Walkways and a stair arrive separately and are bolted to the side of a deck beam on site. The beam is a closed 50 x 50 mm box tube with a wall of 2 to 2.5 mm, too thin for a thread. Design what receives each bolt.

Datum: the middle of the joint, on the beam's side face at half height. Four M12 bolts sit at 60 and 335 mm to either side, all at half height. They come from the walkway's side through a 6.35 mm end plate with 13.5 mm holes, and are 20 mm long under the head. One joint carries about 2 kN downward, so 500 N a bolt. The beam must stay closed against wash water. There are four joints in a cell and one cell a year: sixteen pieces.

The thread has to sit outside the tube, or wash water gets in. So each bolt gets a small block welded to the beam's side face.

It is 40 x 40 mm, which leaves 5 mm of tube face above and below for the weld, with corners rounded to 4 mm. The thickness comes from the bolt: 20 - 6.35 = 13.65 mm of it enters the pad, a little over one diameter. Plate of 15.88 mm takes that and keeps the bolt's end 2.2 mm off the tube wall.

The M12 hole goes right through, so it is tapped without a blind end, and 14 mm of metal remains on each side. At 500 N a bolt the load is slight. The pad is laser-cut from 304 plate, which welds to the beam without a change of metal, and then tapped.

CAD program (CadQuery, mm):

```python
"""Splice pad. The origin is on its own bolt's axis, 60 or 335 to either side of the joint's middle; z = 0 is the beam's side face, and z points out to the end plate."""

import cadquery as cq

PAD_PLATE = 15.88
SPLICE_PAD = 40

result = (
    cq.Workplane("XY")
    .rect(SPLICE_PAD, SPLICE_PAD)
    .extrude(PAD_PLATE)
    .edges("|Z")
    .fillet(4)
    .faces(">Z")
    .workplane(origin=(0, 0, PAD_PLATE))
    .hole(12)
)
```
